Between a desk robot's white torso and its turning neck sits a fixed dark ring. It hides the neck drive, looks out for passengers, and closes the fire enclosure (IEC 62368-1) at the top.

- Datum: the head's axis, counter z 0; y back; mm.
- Torso below: its upper edge is at z 225 at the sides and back, and dips to 216 in front. The outline runs on upward, with radius 48.7 at z 220 and 43 at z 235.
- Neck: radius 32, turning 45° each way; it must not rub.
- Head's underside: z 233 at the lowest, turning too.
- Support plate: top at z 213.4, with 2.9 screws from below at (±15, 35) and (±27, −27).
- Presence sensor: two lenses, 5 across, at x ±5, z 222, looking forward; its board is at y −42.5.
- It carries no load but a touch.
- 1,000 a year.

The ring continues the torso's outline, so its outside is given; I choose its top. At z 229 it leaves 4 mm under the turning head. The upper edge is rounded to 1.2 mm.

It is moulded in black ABS V0, which meets the enclosure's flame class and hides the dark lenses. The wall is 2.4 mm at the side and 2.2 mm on top. The hole has a radius of 33 mm: a 1 mm gap round the neck, which cannot rub but keeps most dust out.

In front the ring is 13 mm deep, enough for two 5.2 mm windows at z 222. A slide pin forms each. At the back only 4 mm shows.

Four posts reach down to the support plate, 6 mm across and cored 2.4 mm for the screws. They are driven from below, so the top stays plain. The lower edge stands 0.1 mm off the torso. The gate is on top at the back, under the head.

The part in FreeCAD (millimetres):

```python
"""Collar."""

import math

import FreeCAD as App
import Part
from FreeCAD import Vector

WALL = 2.4
INNER_WALL = 2.2
DRAFT = 0.7
SEAM = 0.1  # gap over the torso's edge, and play round each lens
FAR = 500  # past everything
BOSS_D = 6
PILOT_D = 2.4
NECK_R = 32
NECK_Z = 226
NECK_GAP = 1
TORSO_LINE = [(36, 119.1), (47.5, 128.5), (57, 143.5), (61.5, 165), (59, 188), (54.3, 204), (48.7, 220), (43, 235)]
WAIST_SLOPE = 27
COLLAR_TOP, COLLAR_FRONT_Z, COLLAR_SIDE_Z = 229, 216, 225
COLLAR_POSTS = [(side * x, y) for side in (1, -1) for x, y in ((15, 35), (27, -27))]
SENSOR_X, SENSOR_Z, SENSOR_D, SENSOR_Y = 5, 222, 5, -42.5
PLATE_Z = 211
UP = Vector(0, 0, 1)
FRONT = Vector(0, -1, 0)


def sin(a):
    return math.sin(math.radians(a))


def cos(a):
    return math.cos(math.radians(a))


def tan(a):
    return math.tan(math.radians(a))


def slab(x=(-FAR, FAR), y=(-FAR, FAR), z=(-FAR, FAR)):
    return Part.makeBox(x[1] - x[0], y[1] - y[0], z[1] - z[0], Vector(x[0], y[0], z[0]))


def rod(at, way, d, length):
    return Part.makeCylinder(d / 2, length, Vector(*at), way)


def pin(at, way, d, length, draft=DRAFT):
    """A boss or core pin: d across at its tip, and widening by its draft along way."""
    return Part.makeCone(d / 2, d / 2 + length * tan(draft), length, Vector(*at), way)


def pilot(at, way, d, length):
    """A cored hole for a thread-forming screw; it narrows from its mouth by its draft."""
    return pin(at, way, d, length, -0.55)


def spline(points, start, end):
    curve = Part.BSplineCurve()
    curve.interpolate(Points=points, InitialTangent=start, FinalTangent=end)
    return curve.toShape()


def offset_line(points, inset, tangents):
    """A smooth outline through points (radius, height), moved inward by inset."""
    line = spline([Vector(r, 0, z) for r, z in points], *tangents)
    moved = []
    for k in range(15):
        u = line.getParameterByLength(line.Length * (k / 14))
        t = line.tangentAt(u)
        moved.append(line.valueAt(u) + Vector(-t.z, 0, t.x) * inset)
    return spline(moved, line.tangentAt(line.FirstParameter), line.tangentAt(line.LastParameter))


def spun(side, corners, seam):
    """A solid of revolution about z: a smooth side, closed by straight lines through corners (radius, height)."""
    start, end = side.valueAt(side.FirstParameter), side.valueAt(side.LastParameter)
    rest = Part.makePolygon([end, *[Vector(r, 0, z) for r, z in corners], start])
    face = Part.Face(Part.Wire([side, *rest.Edges]))
    face.rotate(Vector(0, 0, 0), UP, seam)
    return face.revolve(Vector(0, 0, 0), UP, 360)


def egg(inset=0, seam=90):
    """The torso's body, up past the collar; a straight cone closes it below."""
    side = offset_line(TORSO_LINE, inset, [Vector(cos(WAIST_SLOPE), 0, sin(WAIST_SLOPE)), Vector(-0.38, 0, 0.92)])
    low = side.valueAt(side.FirstParameter) - Vector(1, 0, tan(WAIST_SLOPE)) * 18
    high = side.valueAt(side.LastParameter)
    return spun(side, [(0, high.z), (0, low.z), (low.x, low.z)], seam)


def under_collar(lift=0):
    """All below the collar's lower edge, which dips in front."""
    top, dip = COLLAR_SIDE_Z + lift, COLLAR_SIDE_Z - COLLAR_FRONT_Z
    curve = Part.BezierCurve()
    curve.setPoles([Vector(0, 0, top), Vector(0, -50, top), Vector(0, -100, top - 4 * dip)])
    rest = Part.makePolygon([
        Vector(0, y, z) for y, z in ((-100, top - 4 * dip), (-100, 0), (100, 0), (100, top), (0, top))
    ])
    face = Part.Face(Part.Wire([curve.toShape(), *rest.Edges]))
    return face.extrude(Vector(100, 0, 0)).fuse(face.extrude(Vector(-100, 0, 0))).removeSplitter()


plate_top = PLATE_Z + WALL
collar = egg().common(slab(z=(0, COLLAR_TOP)))
collar = collar.makeFillet(1.2, [e for e in collar.Edges if e.CenterOfMass.z > COLLAR_TOP - 0.01])
collar = collar.cut(under_collar(SEAM))
collar = collar.cut(egg(WALL).common(slab(z=(0, COLLAR_TOP - INNER_WALL))))
collar = collar.cut(rod((0, 0, NECK_Z - 2), UP, 2 * (NECK_R + NECK_GAP), 10))
for x, y in COLLAR_POSTS:
    collar = collar.fuse(pin((x, y, plate_top), UP, BOSS_D, COLLAR_TOP - INNER_WALL - plate_top))
    collar = collar.cut(pilot((x, y, plate_top), UP, PILOT_D, COLLAR_TOP - INNER_WALL - plate_top))
for x in (SENSOR_X, -SENSOR_X):
    collar = collar.cut(rod((x, SENSOR_Y, SENSOR_Z), FRONT, SENSOR_D + 2 * SEAM, 10))

result = collar
Part.show(result)
```
